Two plates lie side by side in a binder's ring mechanism, squeezed between two grooves, and snap between two positions. Design one plate; its partner is yours too. Measure inward from the groove's axis.

- Grooves: radius 0.6 mm, axes level and 12.64 mm apart. The plates meet midway, 9° below level when shut and 11° above when open.
- Shut, each plate springs its groove out by 0.15 mm. Thrust is 126 N, and 202 N passing level. The case is stiffer over the last 7 mm at one end.
- The plates may not slip past each other; lengthwise play is 0.1 mm each way.
- Two rings stand 80 mm apart, 2.55 mm from the axis, on 1.8 mm square tenons with 0.5 mm corners, which are staked and swell to fill their holes. They may not turn.
- The case's underside, 3.32 mm above the axis at the midline, is the open stop, with up to 100 N from one plate.
- The groove ends 45.5 mm from the plate's middle.
- 5,000 snaps; 2,000,000 a year.

Width decides the snap, so the plate is a stamping whose width is set by the die. At 2,000,000 a year a progressive die pays. The material is cold-rolled C45 strip, 0.8 mm thick with a yield of about 630 MPa, nickel plated.

Shut, the meeting line lies 6.32/cos 9° = 6.40 mm from the axis. The inner edge stops 0.15 mm short of it, and a lip 12 mm wide reaches across to bear on the partner's edge. The outer edge carries the 0.15 mm of squeeze on corners rounded to 0.1 mm.

Three tabs, bent up 35°, pass over the partner's edge and cross its tabs with 0.1 mm of play. They also meet the open stop: 100 N on a single tab gives about 530 MPa.

Turned end for end, the same shape is the partner. Both ends of the outer edge therefore fall back by 0.25 mm, to suit the stiff end of the case. Square holes of 1.9 mm keep the rings from turning.

The part in CadQuery (millimetres):

```python
"""Hinge plate. Two of these, one turned end for end, rock on each other's lips and are kept level and in register by their tabs."""

import cadquery as cq
from math import cos, radians, sin, sqrt

PITCH = 80
WIDTH = 14.4
WALL = 0.28
SEAT_R = 0.6
SEAT_X = WIDTH / 2 - WALL - SEAT_R
TILT = 9
PRELOAD = 0.15  # a plate springs its groove out this far at rest, and 0.08 more when level
PLATE_T, PLATE_L, PLATE_R = 0.8, 89, 0.4
EDGE_R = 0.1  # the corners that bear are tumbled round, and the preload counts from these rounds
EASE, EASE_L = 0.25, 7  # the outer edge falls back toward each end, since the case is stiffer at one and the partner is turned end for end
HOLE, HOLE_R = 1.9, 0.5  # square, so that a ring cannot turn
SETBACK = 0.15  # keeps the two inner edges apart
LIP_Y, LIP_W, LIP_ANGLE = 18, 12, 20
TAB_Y, TAB_W, TAB_L, TAB_ANGLE = 28, 4, 2.4, 35
TAB_PLAY = 0.1  # over the other plate's edge, and beside the other plate's tab
BEND_R, RELIEF_W = 1.2, 1
KNUCKLE_X = -SEAT_X / cos(radians(TILT))
PLATE_IN = KNUCKLE_X + SETBACK
PLATE_OUT = sqrt((SEAT_R - EDGE_R) ** 2 - (PLATE_T / 2 - EDGE_R) ** 2) + EDGE_R + PRELOAD


def finger(angle, x, z):
    """Where a finger of the plate starts to bend up, and how long it then runs straight, for its underside to end at x, z."""
    a = radians(angle)
    straight = (z + PLATE_T / 2 - (BEND_R + PLATE_T) * (1 - cos(a))) / sin(a)
    return x + (BEND_R + PLATE_T) * sin(a) + straight * cos(a), straight


LIP_LOSS = EDGE_R * (cos(radians(LIP_ANGLE)) + sin(radians(LIP_ANGLE)) - 1)  # what the round takes off its reach
LIP_ROOT, LIP_L = finger(LIP_ANGLE, KNUCKLE_X - SETBACK - LIP_LOSS, 0)
TAB_ROOT, _ = finger(TAB_ANGLE, KNUCKLE_X, PLATE_T / 2 + TAB_PLAY)
TAB_YS = (-TAB_Y, -(TAB_W + TAB_PLAY) / 2, TAB_Y + TAB_W + TAB_PLAY)
FINGERS = sorted([(LIP_Y, LIP_W, LIP_ANGLE, LIP_ROOT, LIP_L), *[(y, TAB_W, TAB_ANGLE, TAB_ROOT, TAB_L) for y in TAB_YS]])
FOOT_X = 3.8
HOLE_X = (FOOT_X - SEAT_X) / cos(radians(TILT))


def bend_point(radius, angle, straight=0):
    """A point of a finger's profile, from its root: round the bend at this radius, then straight on."""
    a = radians(angle)
    return (
        -radius * sin(a) - straight * cos(a),
        BEND_R + PLATE_T / 2 - radius * cos(a) + straight * sin(a),
    )


end = [(PLATE_OUT, PLATE_L / 2 - EASE_L), (PLATE_OUT - EASE, PLATE_L / 2), (PLATE_IN, PLATE_L / 2)]
plate = (
    cq.Workplane("XY")
    .polyline(end + [(x, -y) for x, y in end[::-1]])
    .close()
    .extrude(PLATE_T / 2, both=True)
)

# room for each finger, with a relief on each side of it
for y, width, _, root, _ in FINGERS:
    reach = root - PLATE_IN
    room = cq.Workplane("XY", origin=(PLATE_IN, y, 0)).box(2 * reach, width + RELIEF_W, 2 * PLATE_T)
    reliefs = (
        cq.Workplane("XY", origin=(PLATE_IN, y, 0))
        .pushPoints([(0, -(width + RELIEF_W) / 2), (0, (width + RELIEF_W) / 2)])
        .slot2D(2 * reach + RELIEF_W, RELIEF_W)
        .extrude(PLATE_T, both=True)
    )
    plate = plate.cut(room).cut(reliefs)

plate = (
    plate.edges("|Z")
    .filter(lambda e: min(abs(e.Center().x - x) for x in (PLATE_IN, PLATE_OUT - EASE)) < 1e-4)
    .fillet(PLATE_R)
)

holes = (
    cq.Workplane("XY")
    .pushPoints([(HOLE_X, -PITCH / 2), (HOLE_X, PITCH / 2)])
    .box(HOLE, HOLE, 2 * PLATE_T)
    .edges("|Z")
    .fillet(HOLE_R)
)
section = (
    cq.Workplane("XY", origin=(PLATE_OUT - WIDTH / 2, 0, 0))
    .box(WIDTH, 2 * PLATE_L, PLATE_T)
    .edges("|Y")
    .fillet(EDGE_R)
)
plate = plate.cut(holes).intersect(section)

for y, width, angle, root, straight in FINGERS:
    under, over = BEND_R + PLATE_T, BEND_R
    strip = (
        cq.Workplane("XZ", origin=(root, y + width / 2, 0))
        .moveTo(*bend_point(under, 0))
        .threePointArc(bend_point(under, angle / 2), bend_point(under, angle))
        .lineTo(*bend_point(under, angle, straight))
        .lineTo(*bend_point(over, angle, straight))
        .lineTo(*bend_point(over, angle))
        .threePointArc(bend_point(over, angle / 2), bend_point(over, 0))
        .close()
        .extrude(width)
    )
    if y == LIP_Y:
        strip = strip.edges("<X").fillet(EDGE_R)
    else:
        strip = strip.faces("<X").edges("not |Y").fillet(PLATE_R)
    plate = plate.union(strip)

result = plate
```
